A tripod leg needs a ball joint at its foot, and this is the ball with its shank. Take the ball's centre as datum.

Up the leg's axis, the leg ends in a flat 16 mm face at 17 mm, with an M8 hole threaded 19 mm deep. The ball is 16 mm. It sits in an aluminium foot and is pressed from below by a brass cone. It goes in from underneath, so the shank has to pass the foot's upper opening, which is 14.5 mm wide with its edge 4 mm above the centre. The leg leans 20° and the foot must still tip 12° either way, so allow 32° between shank and foot.

The floor pushes up with as much as 150 N, of which 51 N acts across the leaning shank. Floors may be wet, and the joint gets a film of grease. It must not work loose from the leg. We need 1,500 a year.

The 32° of lean sets the neck. At 7 mm it just clears the edge of the foot's 14.5 mm opening, so a neck 1 mm thicker would leave no clearance.

Everything is round about one axis except two spanner flats, so it is turned in one piece from 303 stainless, which cuts freely and stands wet floors.

Above the neck the shank widens to a 12 mm shoulder, which still passes the opening and seats on the leg's face at 17 mm. Flats 10 mm apart let a spanner tighten it, and thread locker keeps it there. The M8 thread is 16 mm long, inside the 19 mm available, so the shoulder seats before the thread runs out.

The weakest section is the thread's relief, 6.2 mm across. With no help from the shoulder it sees 51 N × 19.5 mm / 23.4 mm³ = 43 MPa in bending, well inside what 303 carries.

The part in build123d (millimetres):

```python
"""Ball stud."""

import math
from build123d import *

PITCH = {2: 0.4, 2.5: 0.45, 3: 0.5, 4: 0.7, 5: 0.8, 6: 1, 8: 1.25, 12: 1.75}
RELIEF = {0.7: (1.2, 0.5), 1: (2, 0.7), 1.25: (2.5, 0.9), 1.75: (3, 1.2), 3.175: (5, 2.2)}  # a thread's relief by its pitch: width, depth
TIP_FROM = 17
BALL_D = 16
BALL_NECK = 7
BALL_THREAD = 8
BALL_THREAD_L = 16
SPANNER = 10


def outline(points, plane=Plane.XZ):
    """A closed sketch through (u, v) or (u, v, corner radius)."""
    with BuildSketch(plane) as sketch:
        with BuildLine():
            Polyline([p[:2] for p in points], close=True)
        make_face()
        for u, v, radius in (p for p in points if len(p) == 3):
            fillet(sketch.vertices().sort_by_distance((u, v, 0))[0], radius)
    return sketch.sketch


def block(xs, ys, zs, mode=Mode.ADD):
    with Locations((xs[0], ys[0], zs[0])):
        Box(xs[1] - xs[0], ys[1] - ys[0], zs[1] - zs[0], align=Align.MIN, mode=mode)


def spanner_flats(zs):
    for side in (-1, 1):
        block((-SPANNER, SPANNER), sorted((side * SPANNER / 2, side * SPANNER)), zs, Mode.SUBTRACT)


def threaded_end(d, pitch, shoulder, end):
    """Profile of an outside thread from its shoulder: relief, crest and lead-in."""
    (width, depth), sign = RELIEF[pitch], math.copysign(1, end - shoulder)
    return [(d / 2 - depth, shoulder), (d / 2 - depth, shoulder + sign * width), (d / 2, shoulder + sign * width), (d / 2, end - sign * depth), (d / 2 - depth, end)]


end = TIP_FROM + BALL_THREAD_L
with BuildPart() as stud:
    with BuildSketch(Plane.XZ) as profile:
        Circle(BALL_D / 2)
        split(bisect_by=Plane.YZ)
        add(outline([(0, 0), (BALL_NECK / 2, 0), (BALL_NECK / 2, 11, 1.5), (6, 13.5), (6, TIP_FROM), *threaded_end(BALL_THREAD, PITCH[BALL_THREAD], TIP_FROM, end), (0, end)], Plane.XY))
        fillet(profile.vertices().sort_by_distance((BALL_NECK / 2, BALL_D / 2 - 1, 0))[0], 1.2)
    revolve()
    spanner_flats((11, TIP_FROM))

result = stud.part
```
